A wooden toy hangs from its wheel axle by two upright plates, one at each end of the frame. Each plate is a bearing and also fixes the distance between the axle and a motor lying on the deck. Datum: axle centre.

- Axle: 2.0 mm steel, up to 2,500 rpm, dry, at most 2 N on each plate with the drive at stall.
- Deck: upper face 22 mm below the axle, to be held there although its thickness (2.5 nominal) varies. Its two tabs are 7 wide and 2.4 long, centred 9 mm in front of and behind the axle.
- Top bar: one tab, 7 × 2.5 mm, 2.4 long, centred 19.75 mm above the axle.
- Each tab takes a 2.3 mm screw from outside, with a 4.5 mm flange.
- Between the frame and the rotating hub there is 3.5 mm for the plate.
- The floor is 49 mm below the axle.
- 200,000 a year, indoor use.

At 2 N over a 2 × 2.5 mm bearing area the pressure is 0.4 MPa, so the axle can run in a plain 2.2 mm hole in the plate itself. That lets me laser-cut everything in one pass from 2.5 mm plywood, which leaves 1 mm to the hub.

The deck slots do the precise work. Their upper edges lie exactly 22 mm below the axle. Each slot is 2.7 mm high, but two nubs of 0.6 mm radius leave only 2.4, so a 2.5 mm tab crushes them by 0.1 and is pressed upward. Variation in the sheet then moves the deck's lower face, not the upper one.

The foot is 36 mm wide to surround both deck slots, with 5.4 mm of wood beyond each and 4.3 mm below. By the height of the axle the plate has narrowed to 17 mm, since only the bearing hole and one slot are left to hold. The flanges still overlap each 2.7 mm slot by 0.8 to 1.0 mm above and below.

CAD program (CadQuery, mm):

```python
"""Side plate. The origin is the axle's bearing hole."""

import cadquery as cq

PLY = 2.5
SLOT_PLAY = 0.2
TAB_W = 7
NUB_R, NUB_CRUSH, NUB_PITCH = 0.6, 0.1, 4.4  # two nubs in each of the deck's slots press it up against the slot's upper edge
WHEEL_D = 98
AXLE_Z = WHEEL_D / 2
AXLE_HOLE_D = 2.2  # plain bearings in the side plates
FRAME_D = 36
DECK_Z = 27  # upper face
DECK_TAB_Y = 9
BAR_Z = 70
SIDE_BOTTOM, SIDE_HIP, SIDE_WAIST, SIDE_TOP = 20, 32, 41, 72
SIDE_TOP_D = 17
SIDE_FOOT_R, SIDE_HIP_R, SIDE_WAIST_R, SIDE_TOP_R = 1, 8, 7, 3


def symmetric_plate(half):
    """A plate that is symmetric about Y, from the corners (x, y, radius) of its right half, bottom to top."""
    corners = half + [(-x, y, r) for x, y, r in reversed(half)]
    body = cq.Workplane("XY").polyline([(x, y) for x, y, _ in corners]).close().extrude(PLY)
    for _, y, r in half:
        body = body.edges("|Z").filter(lambda e: abs(e.Center().y - y) < 1e-3).fillet(r)
    return body


def deck_slot():
    """The origin lies on the upper edge, which sets the gear mesh. The play and the scatter of the sheet go below, between the nubs."""
    nubs = (
        cq.Workplane("XY")
        .pushPoints([(side * NUB_PITCH / 2, NUB_CRUSH - PLY - NUB_R) for side in (-1, 1)])
        .circle(NUB_R)
        .extrude(PLY)
    )
    return (
        cq.Workplane("XY")
        .center(0, -(PLY + SLOT_PLAY) / 2)
        .rect(TAB_W + SLOT_PLAY, PLY + SLOT_PLAY)
        .extrude(PLY)
        .cut(nubs)
    )


slot = deck_slot()
plate = symmetric_plate([
    (FRAME_D / 2, SIDE_BOTTOM - AXLE_Z, SIDE_FOOT_R), (FRAME_D / 2, SIDE_HIP - AXLE_Z, SIDE_HIP_R),
    (SIDE_TOP_D / 2, SIDE_WAIST - AXLE_Z, SIDE_WAIST_R), (SIDE_TOP_D / 2, SIDE_TOP - AXLE_Z, SIDE_TOP_R)])
plate = plate.cut(
    cq.Workplane("XY")
    .circle(AXLE_HOLE_D / 2)
    .moveTo(0, BAR_Z - PLY / 2 - AXLE_Z)  # the top bar's slot
    .rect(TAB_W + SLOT_PLAY, PLY + SLOT_PLAY)
    .extrude(PLY)
)
for y in (-DECK_TAB_Y, DECK_TAB_Y):
    plate = plate.cut(slot.translate((y, DECK_Z - AXLE_Z, 0)))

result = plate
```
